This rotor holds the outer end of a spiral spring in a prosthetic elbow and is turned by planet gears to set the spring's wind, against up to 3.6 N m. From its gear-side face, and going away from the gears, it turns in a 42.6 mm bore that a disc closes at 18 mm; four 3 mm planet pins enter the face on a 9 mm radius, 3 mm deep; a 4.95 mm arbor journal passes through on the axis; and a fixed 3 mm pin, 18 mm from the axis, reaches 1.6 mm in and must limit the swing to 120°. The spring is a strip of 1.3 × 14 mm between depths of 3.4 and 17.4 mm, whose tail follows a 20.15 mm radius for 100° and ends in a hook bent inward at 1.6 mm radius. Seen from the gears and counted anticlockwise round the cup from the tail's start, the hook is at 100°, and the fixed pin must stand at 195° when the spring is wound most and at 315° when it is wound least. Make 150 a year.

The cup is turned from 7075 aluminium, 42.45 mm outside and 17.8 mm long, and hard-anodised because it slides in its bore. A 3 mm floor carries the journal in a 5 mm hole and the planet pins in holes reamed for a press fit.

A tail hooked over a single edge would drag the spring sideways. So the mill leaves a curved bar of the wall, from 17.55 to 19.5 mm radius. The tail lies round its outside for 100° and hooks over its heel, while the strip bears on a rounded nose at the other end; the two forces make a couple. Elsewhere the wall is cut away to give the tail room, except for a thin stretch between 125° and 250°, which helps to guide the cup in the bore.

The stop is an arc-shaped slot in the gear-side face, 3.3 mm wide and 1.8 mm deep, which leaves 1.2 mm of floor under it.

The part in build123d (millimetres):

```python
"""Spring cup. Holds the spring's tail, and carries the planet gears' pins. The slot in its gear-side face keeps the spring from being overwound or let slack.
That face lies at Z = 8.5 and looks along +Z, so depths from it run toward -Z; angles count from +X, where the tail starts."""

import math
from build123d import *

LEAD = 0.3
MODULE = 0.5
SUN_TEETH = 18
PLANET_TEETH = 18
PLANETS = 4
PLANET_R = MODULE * (SUN_TEETH + PLANET_TEETH) / 2
INPUT_PLANETS = 3
CUP, CUP_FLOOR, CUP_D, CUP_BORE, CUP_WALL_ARC = (-9.3, 8.5), 5.5, 42.45, 40, (125, 250)
STRIP_T = 1.3
CUP_SWING = (-105, 15)
CUP_STOP_R = 18
CUP_STOP_ANGLE = 210
CUP_SLOT_W = 3.3
CUP_SLOT_DEPTH = 1.8
TAIL_R = 20.15
TAIL_ARC = 100
OUTER_HOOK_R = 1.6
BAR_R, BAR_NOSE_ARC, BAR_NOSE_R = (17.55, TAIL_R - STRIP_T / 2), 25, 14
ARBOR_JOURNAL = 5
PRESS = 0.02
DOWN = (Align.CENTER, Align.CENTER, Align.MAX)
SUBTRACT, INTERSECT = Mode.SUBTRACT, Mode.INTERSECT


def polar(r, angle):
    return r * math.cos(math.radians(angle)), r * math.sin(math.radians(angle))


def circle_of(r, angles):
    return [polar(r, a) for a in angles]


def at_station(z, points, flip=False):
    """Places on the face at that station, which looks along +Z, or along -Z if flipped."""
    return [Location((x, y, z), (180 * flip, 0, 0)) for x, y in points]


def stepped(start, *steps, bore=False, lead=LEAD):
    """The half section (radius, z) of a shaft or a bore from its steps (diameter, end), with a lead-in on each edge that stands out; a small step is a taper."""
    points, out = [], -1 if bore else 1
    for k, (d, end) in enumerate(steps):
        rises = [out * (d - steps[i][0]) / 2 if 0 <= i < len(steps) and steps[i][0] else 1 for i in (k - 1, k + 1)]
        (da, a), (db, b) = ((rise, 3 * rise) if 0 < rise < lead else [min(lead, max(rise, 0) / 2, (end - start) / 3)] * 2 for rise in rises)
        points += [(d / 2 - out * da, start)] * (0 < a == da) + [(d / 2, start + a), (d / 2, end - b)] + [(d / 2 - out * db, end)] * (0 < b == db)
        start = end
    return points


def turned(outside, inside=None):
    """The body of revolution about Z between two half sections."""
    inside = inside or [(0, outside[0][1]), (0, outside[-1][1])]
    with BuildPart() as blank:
        with BuildSketch(Plane.XZ):
            with BuildLine():
                Polyline(*outside, *reversed(inside), close=True)
            make_face()
        revolve(axis=Axis.Z)
    return blank.part


def wedge(a, b, reach=60):
    """The corners of a fan from the axis, between two angles."""
    return [(0, 0), *(polar(reach, a + (b - a) * k / 4) for k in range(5))]


def holes(places, d, depth):
    with Locations(*places):
        Cylinder(d / 2, depth, align=DOWN, mode=SUBTRACT)


def arc_band(radii, arc):
    with BuildSketch() as band:
        Circle(radii[1])
        Circle(radii[0], mode=SUBTRACT)
        Polygon(*wedge(*arc), align=None, mode=INTERSECT)
    return band.sketch


PLANET_ANGLES, INPUT_PLANET_ANGLES = (range(0, 360, 360 // count) for count in (PLANETS, INPUT_PLANETS))
CUP_OUTSIDE = stepped(CUP[0], (CUP_D, CUP[1]))
CUP_INSIDE = stepped(CUP[0], (2 * BAR_R[0], CUP_FLOOR), (ARBOR_JOURNAL, CUP[1]), bore=True)
OUTER_HOOK = Rot(Z=TAIL_ARC) * Pos(X=TAIL_R - OUTER_HOOK_R)  # the centre of its bend; X points outward


def cup_wall():
    """A stretch of thin wall, and the bar. The spring bears on the bar's nose and hooks over its heel, so that it is held by a couple and not pulled aside."""
    with BuildSketch() as wall:
        add(arc_band(BAR_R, (-BAR_NOSE_ARC, 0)))
        with Locations((BAR_R[1] - BAR_NOSE_R, 0)):
            Circle(BAR_NOSE_R, mode=INTERSECT)
        add(arc_band(BAR_R, (0, TAIL_ARC)))
        with Locations(OUTER_HOOK * Pos(X=-OUTER_HOOK_R / 2)):
            SlotCenterToCenter(OUTER_HOOK_R, 2 * OUTER_HOOK_R - STRIP_T)
        Circle(BAR_R[0], mode=SUBTRACT)
        add(arc_band((CUP_BORE / 2, CUP_D / 2), CUP_WALL_ARC))
    return wall.sketch


spare = math.degrees((CUP_SLOT_W - 3) / 2 / CUP_STOP_R)
with BuildPart() as cup:
    add(turned(CUP_OUTSIDE, CUP_INSIDE))
    with BuildSketch(Plane.XY.offset(CUP[0])):
        Circle(CUP_D)
        add(cup_wall(), mode=SUBTRACT)
    extrude(amount=CUP_FLOOR - CUP[0], mode=SUBTRACT)
    with BuildSketch(Plane.XY.offset(CUP[1])):
        with BuildLine():
            track = CenterArc((0, 0), CUP_STOP_R, CUP_STOP_ANGLE - CUP_SWING[1] + spare, CUP_SWING[1] - CUP_SWING[0] - 2 * spare)
        SlotArc(track, CUP_SLOT_W)
    extrude(amount=CUP_SLOT_DEPTH, dir=(0, 0, -1), mode=SUBTRACT)
    holes(at_station(CUP[1], circle_of(PLANET_R, PLANET_ANGLES)), 3 - PRESS, 3.5)

result = cup.part
```
